- An upright behind the wearer's back. It carries an exoskeleton's electronics box and takes the pull of the shoulder straps down to the pelvis.
- Datum: the centre of the pelvis back plate, on its rear face. The plate is 50 mm high and offers four M6 screws, 30 mm apart across and 32 mm in height.
- Two strap bars lie on the front, 86 and 305 mm up. Each has two M5 screws 30 mm apart.
- The box hangs on the rear by M5 screws 30 mm apart, 114 and 269 mm up. Its front may stand up to 35 mm behind the datum face.
- With both hip motors at peak, the upper bar pulls 790 N forward or back.
- All screws are driven from outside.
- One per product, 30 a year. The shop's tumbler takes 300 mm at most.

A closed section suits a long upright that is bent and also carries fixings on both faces. I take stock 6061 box, 50 × 25 × 2 mm, sawn to 346 mm. It starts level with the plate's lower edge and ends level with the upper strap bar.

At the plate's top edge the pull bends it with 790 N × 0.28 m = 220 Nm. The section's modulus is 2,330 mm³, so the stress is about 95 MPa, a third of 6061's yield. The holes for the lower bar weaken the section where the bending is less, and come out about the same.

A 2 mm wall is too thin for M5 threads. Eight holes of 7 mm, slightly countersunk, take blind rivet nuts, four in front for the bars and four behind for the box.

Four 6.6 mm holes at the foot pass the plate's screws through the front wall only. The end is left open, so a threaded block can slide in behind them.

The piece is too long for the tumbler, so its sawn ends are broken on the mill before the holes are drilled in a jig.

The model, in OpenSCAD:

```openscad
/*
Spine. Carries the box, and takes the pull of the shoulder straps down to the back plate: both hips' peak torque is 95 MPa at its foot. Its ends are broken 0.3.

X runs up and Z to the rear; the centre of the back plate's rear face is at x = -34, y = 0, z = 6.
*/

$fn = 96;
eps = 0.01;

CLEAR_M6 = 6.6;
ARM_Y = 119;
BACK_HIGH = 50;
BACK_ROW = 16;
SPINE_WIDE = 50;
SPINE_Z = [6, 31];
SPINE_WALL = 2;
SPINE_SCREW_Y = 15;
ANCHOR_X = [52, 271];
SPINE_BOX_X = [80, 235];
CROSS_BAR = [32, 16, 216];  // the shoulder straps are screwed to two cross bars: middle, ends, length
RIVET_NUT = [7, 11, 8];  // M5: shank, length, its small sunk head
PACK_Y = 153;

SPINE_FOOT_X = ARM_Y - PACK_Y;
SPINE_X = [SPINE_FOOT_X - BACK_HIGH / 2, ANCHOR_X[1] + CROSS_BAR[0] / 2];
SPINE_FOOT_AT = [SPINE_FOOT_X - BACK_ROW, SPINE_FOOT_X + BACK_ROW];


// Enters at z = 0 and goes up; sink is the diameter of a 90 degree countersink.
module drill(d, depth, sink = 0) {
    translate([0, 0, -eps])
        cylinder(d = d, h = depth + 2 * eps);
    if (sink > 0)
        translate([0, 0, -eps])
            cylinder(r1 = sink / 2 + eps, r2 = 0, h = sink / 2 + eps);
}

// A pair of holes, left and right of the middle, at each x of the row.
module pairs(row, z) {
    for (x = row, s = [-1, 1])
        translate([x, s * SPINE_SCREW_Y, z])
            children();
}

module spine_section() {
    deep = SPINE_Z[1] - SPINE_Z[0];
    inside = [SPINE_WIDE - 2 * SPINE_WALL, deep - 2 * SPINE_WALL];
    translate([0, (SPINE_Z[0] + SPINE_Z[1]) / 2])
        difference() {
            offset(r = SPINE_WALL)
                square(inside, center = true);
            square(inside, center = true);
        }
}

module spine() {
    difference() {
        translate([SPINE_X[0], 0, 0])
            rotate([90, 0, 90])
                linear_extrude(SPINE_X[1] - SPINE_X[0])
                    spine_section();

        pairs(SPINE_FOOT_AT, SPINE_Z[0])
            drill(CLEAR_M6, SPINE_WALL);
        pairs(ANCHOR_X, SPINE_Z[0])
            drill(RIVET_NUT[0], SPINE_WALL, sink = RIVET_NUT[2]);
        pairs(SPINE_BOX_X, SPINE_Z[1])
            mirror([0, 0, 1])
                drill(RIVET_NUT[0], SPINE_WALL, sink = RIVET_NUT[2]);
    }
}

spine();
```
